- Keeps a lift mast's frames apart sideways: it sits in the end of a roller's axle and slides on the web of the next steel channel.
- Datum is the axle's end face. The axle is 45 mm in diameter, with a 12 mm hole, 13 mm deep.
- The web is 6 mm away. Shims between axle and pad are nominally 1.5 mm thick, and 0 to 3 mm in use. Nominal play is 0.3 mm.
- The shims have a 12.2 mm bore and must stay in place by themselves.
- The roller's recess around the pad is 66 mm wide. The roller's rim ends at 3.6 mm, and must not touch the web.
- Side load up to 4 kN, sliding at up to 0.35 m/s on a greased track.
- Must be replaceable without welding.
- 4,000 a year.

A plastic pad can rub on the channel's web without scoring it, and acetal is stiff enough to keep the play that the shims set. It is turned from rod, so no mould is needed.

The disc is 40 mm in diameter and 4.2 mm thick: 6 - 1.5 of shims - 0.3 of play. Its face then stands 5.7 mm from the axle's end, 2.1 mm beyond the roller's rim, so the pad meets the web first.

The rim has a 1 mm chamfer to ride over grease and small steps. That leaves a 38 mm face, and 4,000 N / 1,134 mm² = 3.5 MPa, which is low for acetal at rest. Sliding, it comes to 3.5 MPa x 0.35 m/s = 1.2 MPa·m/s, about ten times what dry acetal bears without a pause, so the pad depends on the track's grease. With a greased friction of about 0.1 it makes 0.1 x 4,000 N x 0.35 m/s = 140 W for the few seconds of a lift, and most of that goes into the cold steel that it passes. On a dry track it would heat and wear fast, so the grease must be kept up.

A plug 12.08 mm in diameter and 12 mm long presses into the 12 mm hole. It passes through the shims and holds them, so there is no screw head to wear into the web. A worn pad is pulled out and a new one pressed in.

The model, in build123d:

```python
"""Thrust pad. It slides on the next channel's web; its plug goes through the shims and holds them.

z = 0 is the disc's back, which lies on the shims, nominally 1.5 out from the axle's end face; the web is toward +z.
"""

from build123d import *

CHANNEL_T = 16
ROLLER_GAP = 4
STUB_END, THRUST_PLUG, SIDE_PLAY = ROLLER_GAP + 28, (12, 12), 0.3      # a pad in each stub's end takes the side load
PAD_D, PAD_SHIM = 40, 1.5      # frame and track are gauged after welding, and 0 to 3 of shims under each pad, alike on both sides, set the side play
NEST = CHANNEL_T + 38      # from one web's back to the next
ADD = Mode.ADD


def profile(corners):
    """A sketch through corners (u, v) or (u, v, radius)."""
    with BuildSketch() as sketch:
        Polygon(*[c[:2] for c in corners], align=None)
        for u, v, *radius in corners:
            if radius and radius[0]:
                fillet(sketch.vertices().sort_by_distance((u, v, 0))[0], radius[0])
    return sketch.sketch


def turned(steps, on=Plane.XY, mode=ADD):
    """Revolves corners (diameter, z) or (diameter, z, chamfer) about a plane's normal."""
    points, corners = [Vector(s[0] / 2, s[1]) for s in steps], []
    for k, (step, here) in enumerate(zip(steps, points)):
        beside = (points[k - 1], points[(k + 1) % len(points)])
        corners += [here + (other - here).normalized() * step[2] for other in beside] if len(step) > 2 else [here]
    section = Plane(on.origin, x_dir=on.x_dir, z_dir=-on.y_dir) * profile([(c.X, c.Y) for c in corners])
    revolve(section, Axis(on.origin, on.z_dir), mode=mode)


with BuildPart() as p:
    plug, face = THRUST_PLUG[0] + 0.08, NEST - CHANNEL_T - SIDE_PLAY - STUB_END - PAD_SHIM
    turned([(0, -THRUST_PLUG[1]), (plug, -THRUST_PLUG[1], 1), (plug, 0), (PAD_D, 0), (PAD_D, face, 1), (0, face)])

result = p.part
```
